The steel box of an outdoor switchgear unit needs one point where the line crew can bolt on the earth conductor.

- The conductor ends in an M12 lug. The bolt is M12 × 25, stainless, with 6 mm of washers and marking tag under its head besides the lug.
- The point sits on the box's end wall, 4 mm mild steel, which must not be pierced: the enclosure is IP54.
- The lug must touch bare metal that is joined to the wall. The box around it is powder-coated.
- A carrying handle hangs close by, so the part may be at most 23 mm across.
- It must hold while the bolt is tightened, and the bolt must still come out after years of rain between −40 and +40 °C.
- Quantity: 600 a year.

Bare metal in the rain decides the material. Paint under the lug would insulate it, and bare mild steel would rust at the very face that carries the earth current. The boss is therefore 304 stainless, turned from bar and welded to the wall, with its end face and thread left uncoated.

It is 22 mm across, inside the 23 mm that the handle allows, and leaves 5 mm of wall round the M12 thread.

The length comes from the bolt. Without a lug, 25 − 6 = 19 mm of it enters the boss; at 20 mm long, the bolt clamps before its tip can meet the wall. With the lug in place it goes in less far.

The thread runs right through the boss, which is simple to tap, and the unpierced wall closes its far end. Both outer edges have a 0.5 mm chamfer.

Dry, the bolt might not come out again: stainless galls on stainless, and the wall at the thread's far end is mild steel that the paint doesn't reach, so it would rust. After coating, nickel anti-seize paste therefore goes on that floor and on the whole thread before the bolt is put in. It is put on afresh whenever the bolt has been out, the first time when the line crew fits the lug.

The model, in build123d:

```python
"""Earth boss. Stainless, as its face and thread stay bare; it is welded on with 309L wire."""

import math
from build123d import *

EDGE = 0.5
EARTH_D = 22
EARTH_L = 20


def bent_line(points, closed=False):
    """A line through (x, y) or (x, y, corner radius)."""
    spots, edges = [], []
    for k, point in enumerate(points):
        here = Vector(point[:2])
        if len(point) == 2 or not point[2]:
            spots.append((here, None, here))
            continue
        back, ahead = ((Vector(points[(k + s) % len(points)][:2]) - here).normalized() for s in (-1, 1))
        half = math.radians(back.get_angle(ahead)) / 2
        reach = point[2] / math.tan(half)
        spots.append((here + back * reach, here + (back + ahead).normalized() * (point[2] / math.sin(half) - point[2]), here + ahead * reach))
    for k, (start, middle, end) in enumerate(spots):
        if middle is not None:
            edges.append(Edge.make_three_point_arc(start, middle, end))
        following = spots[(k + 1) % len(spots)][0]
        if (closed or k + 1 < len(spots)) and (following - end).length > 1e-6:
            edges.append(Edge.make_line(end, following))
    return Wire(edges)


def facing_up(wire):
    face = Face(wire)
    return face if face.normal_at().Z > 0 else -face


def outline(*points):
    return facing_up(bent_line(points, closed=True))


def section(*points):
    """Half of a round piece, as (radius, z) or (radius, z, corner radius)."""
    return Plane.XZ * outline(*points)


def steps(start, *lengths, bore=0, edge=EDGE):
    """The points of a turned piece that begins at start, from (diameter, where it ends); both ends are chamfered."""
    points, at = [], start
    for diameter, end in lengths:
        points += [(diameter / 2, at), (diameter / 2, end)]
        at = end
    if edge:
        first, last = points[0][0], points[-1][0]
        points = [(first - edge, start), (first, start + edge), *points[1:-1], (last, at - edge), (last - edge, at)]
    return [(bore / 2, start), *points, (bore / 2, at)]


with BuildPart() as boss:
    revolve(section(*steps(0, (EARTH_D, EARTH_L), bore=12)))  # M12; after coating, nickel anti-seize paste goes on the thread and the wall behind it

result = boss.part
```
